On top of a robot's turret, the leads come up through the hollow main axis and must part in two directions. Design the housing that turns and protects them.

Heights count from the turret's machined top face, and angles from straight ahead, anticlockwise from above. The face has four M6 threads on a 62 mm radius, at 45° and every 90°. The leads rise through an 81 mm tube on the axis, whose rubber edge is 91 mm across and ends 12 mm up.

Most leave at 222°, 84 mm up, into a conduit fitting: flange 106 wide by 80 high, bore 62, four M6 screws at ±45 and ±29. Four leave at 68°, 90 mm up, through a 50 mm rubber insert.

At 130° a motor's flat side stands 84 mm from the axis. Fitters must reach the leads from above. Expect coolant, chips and the conduit's tug. We need 40 a year.

Two side outlets at different angles on a round body suit a casting. A356 in sand needs no metal die at 40 a year. The outer wall has 1.1° of draft.

The body is 137 mm high and at most 163 mm across, which leaves about 3 mm to the motor. Its wall is about 9 mm. The 10 mm floor has a 100 mm hole that clears the tube's rubber edge.

The four M6 screws go in from inside. Their heads reach a 67 mm radius, so the top opening is 135 mm wide and they just pass. The rim round it takes eight M5 screws for a flat lid.

The conduit pad is cored out behind to a 15 mm wall. A solid pad would cool last and shrink, yet 15 mm still holds a 12 mm deep blind hole for each M6 thread. Only the two end faces are milled, for the turret and the lid's seal. The conduit pad and the 50 mm hole keep their rough cast skin, which does not keep coolant out by itself. The conduit's flange and the rubber insert are therefore bedded in sealant when they are fitted. So is the housing's foot: it is milled but has no gasket, and coolant that lies on the turret would creep under it. The foot's bead runs outside the four screws, so that none is squeezed in toward the tube. Whoever takes one of these parts off must lay fresh sealant.

CAD program (CadQuery, mm):

```python
"""Cable housing. The turret's top face lies at z = 440; straight ahead is +x."""

import math
import cadquery as cq

LIGHT_STOCK = 2.5  # on aluminium castings
PITCH = {5: 0.8, 6: 1}
CORE_DRILL = {5: 4.2, 6: 5}
CLEARANCE = {6: 6.6}
FITTING_FLANGE = (106, 80, 8)
FITTING_HOLES = [(x, y) for x in (-45, 45) for y in (-29, 29)]
FITTING_BORE = 62
TURRET_TOP = 440
HOUSING_D, HOUSING_TOP, HOUSING_WALL = 160, 577, 8
HOUSING_BOLTS, HOUSING_LID_BOLTS = (62, 4, 6), (73.5, 8, 5)  # radius, count, thread
OUTLET_ANGLE, OUTLET_R, OUTLET_Z = 222, 86, 524
OUTLET_POCKET, OUTLET_WALL = (88, 66), 15  # the pad is cored out from inside
BRANCH_ANGLE, BRANCH_D = 68, 50


def radial(r, angle, along):
    """The workplane that touches a cylinder about the z axis; its y runs along the axis."""
    c, s = math.cos(math.radians(angle)), math.sin(math.radians(angle))
    return cq.Workplane(cq.Plane((r * c, r * s, along), (-s, c, 0), (c, s, 0)))


def rounded(length, width, radius):
    return cq.Sketch().rect(length, width).vertices().fillet(radius)


def tapped(places, d, engaged):
    depth = engaged + math.ceil(2 * PITCH[d])
    pilot_depth = depth + math.ceil(2 * PITCH[d])
    return places.cboreHole(CORE_DRILL[d], d, depth, pilot_depth)


# The foot, the conduit's flange and the rubber insert are bedded in sealant, which is not drawn
OUTLET_SEAT = radial(OUTLET_R, OUTLET_ANGLE, OUTLET_Z)
BRANCH_SEAT = radial(HOUSING_D / 2 + 2, BRANCH_ANGLE, OUTLET_Z + 6)
HOUSING_FLANGE = 10


def housing_casting():
    r, bottom, top = HOUSING_D / 2, TURRET_TOP - LIGHT_STOCK, HOUSING_TOP + LIGHT_STOCK
    inner, floor = r - HOUSING_WALL, TURRET_TOP + HOUSING_FLANGE
    narrowing = (top - bottom) * math.tan(math.radians(1.1))
    shell = (
        cq.Workplane("XZ")
        .polyline([(0, bottom), (r + 1.5, bottom), (r + 1.5 - narrowing, top), (0, top)])
        .close()
        .revolve()
    )
    pad = OUTLET_SEAT.placeSketch(rounded(FITTING_FLANGE[0] + 2, FITTING_FLANGE[1] + 2, 8)).extrude(-30)
    branch = BRANCH_SEAT.circle((BRANCH_D + 14) / 2).extrude(-12)
    cavity = (
        cq.Workplane("XZ")
        .polyline([
            (0, bottom - 1), (50, bottom - 1), (50, floor), (inner, floor),
            (inner - 2, top - 26), (inner - 4.5, top - 18), (inner - 4.5, top + 1), (0, top + 1),
        ])
        .close()
        .revolve()
    )
    pocket = OUTLET_SEAT.workplane(offset=-OUTLET_WALL).placeSketch(rounded(*OUTLET_POCKET, 6)).extrude(-30)
    return (
        shell.union(pad).union(branch)
        .cut(cavity)
        .cut(pocket)
        .copyWorkplane(OUTLET_SEAT).hole(FITTING_BORE, 45)
        .copyWorkplane(BRANCH_SEAT).hole(BRANCH_D, 30)
    )


def make_cable_housing():
    # both end faces are machined flat
    machined = (
        cq.Workplane("XY", origin=(0, 0, TURRET_TOP))
        .circle(OUTLET_R + 20)
        .extrude(HOUSING_TOP - TURRET_TOP)
    )
    housing = housing_casting().intersect(machined)

    r, count, d = HOUSING_BOLTS
    housing = (
        housing.copyWorkplane(cq.Workplane("XY", origin=(0, 0, TURRET_TOP + HOUSING_FLANGE)))
        .polarArray(r, 180 / count, 360, count)
        .hole(CLEARANCE[d], HOUSING_FLANGE + 1)
    )

    r, count, d = HOUSING_LID_BOLTS
    lid = cq.Workplane("XY", origin=(0, 0, HOUSING_TOP))
    housing = tapped(housing.copyWorkplane(lid).polarArray(r, 180 / count, 360, count), d, 9)
    return tapped(housing.copyWorkplane(OUTLET_SEAT).pushPoints(FITTING_HOLES), 6, 8)


result = make_cable_housing()
```
